An open guard frame stands on a press's table and carries a work light, a signal tower and a light curtain. This is its upright at the two rear corners.

- It stands on the table plate; the frame's bottom rails are screwed to the table.
- Rails of 50 x 50 mm meet it at two heights, with their centres 25 and 685 mm above the table. At each height one comes from the front and one from the side. Each has an M8 thread in the centre of its end.
- A roof rail of the same section lies on top, with its underside at 1,320 mm.
- The whole guard weighs about 36 kg, shared by four uprights.
- The user may want to add brackets or panels later.
- The left and right corners should use the same part. 12 a year.

Slotted aluminium profile, 50 x 50 mm, suits a frame that may get brackets later: they can be clamped anywhere in its 10 mm slots. I saw it to 1,320 mm, so the roof rail lies directly on its end, and tap the core M8, 22 mm deep, for the screw that holds that rail.

Each lower rail carries a button-head screw in its end, whose head slips behind the lips of the post's slot. To tighten it a 5 mm key must pass through the post, so there are 6.5 mm holes at 25 and 685 mm, in both directions. They go right through, so a cross rail can be fixed from either side, and one part serves both corners. The profile is anodised black.

CAD program (build123d, mm):

```python
"""Rear post."""

from functools import cache
from build123d import *

UP = (0, 0, 1)
LEFT = (-1, 0, 0)
FRONT = (0, -1, 0)
SIDES = (-1, 1)
UNDER = (Align.CENTER, Align.CENTER, Align.MAX)


def on(way, points):
    """Places at these points, on a face that looks that way."""
    return [Plane(origin=p, z_dir=way).location for p in points]


def square(w, d):
    return [(i * w / 2, j * d / 2) for i in SIDES for j in SIDES]


CORE = {4: 3.3, 5: 4.2, 6: 5, 8: 6.8, 10: 8.5, 12: 10.2, 16: 14}
PROFILE, SLOT, LIP, SLOT_DEPTH, PROFILE_R, PROFILE_VOID = 50, 10, 3, 16, 3, 7
SLOT_HALF = [(SLOT / 2, 25), (SLOT / 2, 25 - LIP), (13, 25 - LIP), (13, 15.5), (7, 25 - SLOT_DEPTH)]
VOID_AT = square(38, 38)
POST_L, MID_RAIL_H, KEY_HOLE_D, END_THREAD = 1320, 685, 6.5, 22
RAIL_LEVELS = (PROFILE / 2, MID_RAIL_H)


def drilled(places, d, depth):
    with Locations(*places):
        Cylinder(d / 2, depth, align=UNDER, mode=Mode.SUBTRACT)


def top(z):
    return on(UP, [(0, 0, z)])


def profile_outline():
    """Corners (x, y, radius) of the 50 x 50 slotted profile."""
    side = [(PROFILE / 2, PROFILE / 2, PROFILE_R), *((x, y, 0) for x, y in SLOT_HALF), *((-x, y, 0) for x, y in SLOT_HALF[::-1])]
    return [(c * x - s * y, s * x + c * y, r) for c, s in ((1, 0), (0, 1), (-1, 0), (0, -1)) for x, y, r in side]


@cache
def profile_section():
    with BuildSketch(mode=Mode.PRIVATE) as section:
        Polygon(*[p[:2] for p in profile_outline()], align=None)
        fillet([v for v in section.vertices() if abs(v.X) + abs(v.Y) > PROFILE - 1], PROFILE_R)
        Circle(CORE[8] / 2, mode=Mode.SUBTRACT)
        with Locations(*VOID_AT):
            Rectangle(PROFILE_VOID, PROFILE_VOID, mode=Mode.SUBTRACT)
    return section.sketch


SIDE_KEY_HOLES = on(FRONT, [(0, -PROFILE / 2, h) for h in RAIL_LEVELS])
CROSS_KEY_HOLES = on(LEFT, [(-PROFILE / 2, 0, h) for h in RAIL_LEVELS])


def end_threads(places):
    drilled(places, 8, END_THREAD)


with BuildPart() as post:
    extrude(profile_section(), POST_L)
    end_threads(top(POST_L))
    drilled(SIDE_KEY_HOLES + CROSS_KEY_HOLES, KEY_HOLE_D, PROFILE)

result = post.part
```
